This is the turning half of a steering bearing that hangs a drive wheel under a vehicle. Heights are from its seat on the wheel's housing.

1. The housing offers a flat flange of radius 85 mm and a 98 mm spigot, 3 mm high. A cable channel 26 mm wide crosses it along one diameter.
2. The fixed outer ring has a 149 mm bore and stands from 2 to 30.5 mm up. Between the rings run 40 balls of 10 mm, on a 147 mm circle, 12 mm up.
3. Both rings are single pieces, so the balls must go in after the rings are together.
4. Load: 14.7 kN upward at rest; 6.9 kN upward, 2.1 kN sideways and 480 N m of tilt when running.
5. A cover plate screws on top at six places, 54 mm from the axis. Nine leads pass through the middle.
6. Dusty floors; grease must be renewable from above.
7. We build 600 bearings a year.

Balls running directly in the ring need a hard track on a tough body, so it is turned from 42CrMo4, and the raceway is induction hardened and ground. The raceway is a pointed arch of 5.3 mm radius, which touches each ball at 45° and so carries lift and tilt in one row. At rest a ball takes 14.7 kN / 40 / sin 45° = 520 N.

The ring is 25.5 mm high, with a 98 mm bore on the spigot. Fourteen M8 screws hold it, at 22.5° steps with the two over the cable channel left out. Their counterbores are only 5.5 mm deep, for low heads, which leaves 4.7 mm of steel to the raceway. The screws' 9 mm holes pass closer, 2.9 mm behind the raceway's root, so the hardened layer must stay well short of that depth. A dowel hole fixes its angle.

A 10.5 mm radial hole lets the balls in, and a cross hole takes the pin that holds its plug. Two 2 mm grooves, above and below the balls, take lip seals against dust. An M6 thread on top leads grease to the raceway through a 3 mm drilling.

The part in CadQuery (millimetres):

```python
"""Inner ring."""

import math
import cadquery as cq

EDGE, LEAD_IN = 0.5, 1  # chamfers
PITCH = {3: 0.5, 4: 0.7, 5: 0.8, 6: 1, 8: 1.25}  # ISO coarse
CLEAR = {3: 3.4, 4: 4.5, 5: 5.5, 6: 6.6, 8: 9}
COUNTERBORE = {5: 9.5, 8: 14}
DOWEL_DEEP = 8.5
RING_BORE = 149
RACE_D = 147
RACE_Z = 234
RACE_ARC, RACE_OFFSET = 5.3, 0.2  # a pointed arch, for four-point contact
INNER_Z, INNER_H, INNER_OD, INNER_BORE = 222, 25.5, 145, 98
RING_SEAL_ZS, RING_SEAL_W, RING_SEAL_ROOT = (3, 21.5), 2, 141
RING_SCREW_R, RING_SCREW_SINK = 61, 5.5  # low heads, so that 4.7 of steel stands between counterbore and raceway
RING_SCREW_ANGLES = [22.5 * k for k in range(16) if k % 8 != 4]  # none over the cable channel
RING_DOWEL_R, RING_DOWEL_ANGLE = 55, 11.25
PLUG_ANGLE = 100
PLUG_D = 10.5
PLUG_PIN = 4
PLUG_PIN_R = 60
PLUG_PIN_DEEP = 22
NIPPLE_ANGLE, NIPPLE_R, NIPPLE_DEEP, GREASE_WAY = 79, 63, 12, 3  # in a bay of the top plate, where a gun reaches it
PLATE_SCREW_R = 54
PLATE_THREAD = 8.5
PLATE_ANGLES = range(30, 360, 60)


def polar(r, angle, *z):
    return (r * math.cos(math.radians(angle)), r * math.sin(math.radians(angle)), *z)


def ring_of(r, angles):
    return [polar(r, a) for a in angles]


def radial(angle, r, z):
    """A workplane on a radius, with its z axis pointing along it."""
    return cq.Workplane(cq.Plane(origin=polar(r, angle, z), xDir=(0, 0, 1), normal=polar(1, angle, 0)))


def underside(r, angle):
    """A workplane on the bottom face, facing down."""
    return cq.Workplane(cq.Plane(origin=polar(r, angle, 0), xDir=(1, 0, 0), normal=(0, 0, -1)))


def drill(body, place, points, d, deep):
    return body.cut(
        place.workplane(offset=-deep)
        .pushPoints(points)
        .cylinder(deep, d / 2, centered=(True, True, False), combine=False)
    )


def dowel_hole(body, place, d, deep):
    return body.copyWorkplane(place).cskHole(d, d + 0.6, 90, deep)


def tap(body, place, points, m, deep):
    """A blind thread, drilled two pitches deeper."""
    body = drill(body, place, points, m, deep)
    return drill(body, place, points, m - PITCH[m], deep + 2 * PITCH[m])


def raceway(z, way):
    """The arch that the balls run in: way is 1 in the outer ring, -1 in the inner."""
    x = RACE_D / 2 - way * RACE_OFFSET
    half_width = math.sqrt(RACE_ARC**2 - RACE_OFFSET**2)
    half_height = RACE_ARC - RACE_OFFSET
    return (
        cq.Workplane("XZ")
        .moveTo(x - half_width, z)
        .threePointArc((x, z + half_height), (x + half_width, z))
        .threePointArc((x, z - half_height), (x - half_width, z))
        .close()
        .revolve(360, (0, 0, 0), (0, 1, 0))
    )


race = RACE_Z - INNER_Z
top = cq.Workplane("XY", origin=(0, 0, INNER_H))

ring = (
    cq.Workplane("XY")
    .circle(INNER_OD / 2)
    .circle(INNER_BORE / 2)
    .extrude(INNER_H)
    .faces("<Z")
    .edges(cq.selectors.RadiusNthSelector(0))
    .chamfer(LEAD_IN)
    .faces("<Z")
    .edges(cq.selectors.RadiusNthSelector(-1))
    .chamfer(EDGE)
    .faces(">Z")
    .edges()
    .chamfer(EDGE)
)
ring = ring.cut(raceway(race, -1))
for z in RING_SEAL_ZS:
    groove = (
        cq.Workplane("XY", origin=(0, 0, z))
        .circle(RING_BORE / 2)
        .circle(RING_SEAL_ROOT / 2)
        .extrude(RING_SEAL_W)
    )
    ring = ring.cut(groove)

ring = (
    ring.copyWorkplane(top)
    .pushPoints(ring_of(RING_SCREW_R, RING_SCREW_ANGLES))
    .cboreHole(CLEAR[8], COUNTERBORE[8], RING_SCREW_SINK)
)
ring = tap(ring, top, ring_of(PLATE_SCREW_R, PLATE_ANGLES), 4, PLATE_THREAD)
# the balls go in here
ring = drill(ring, radial(PLUG_ANGLE, INNER_OD / 2, race), [(0, 0)], PLUG_D, (INNER_OD - INNER_BORE) / 2 + 1)
ring = dowel_hole(ring, underside(PLUG_PIN_R, PLUG_ANGLE), PLUG_PIN, PLUG_PIN_DEEP)
ring = dowel_hole(ring, underside(RING_DOWEL_R, RING_DOWEL_ANGLE), 6, DOWEL_DEEP)
ring = tap(ring, top, [polar(NIPPLE_R, NIPPLE_ANGLE)], 6, NIPPLE_DEEP)
ring = drill(ring, radial(NIPPLE_ANGLE, INNER_OD / 2, race), [(0, 0)], GREASE_WAY, INNER_OD / 2 - NIPPLE_R)

result = ring
```
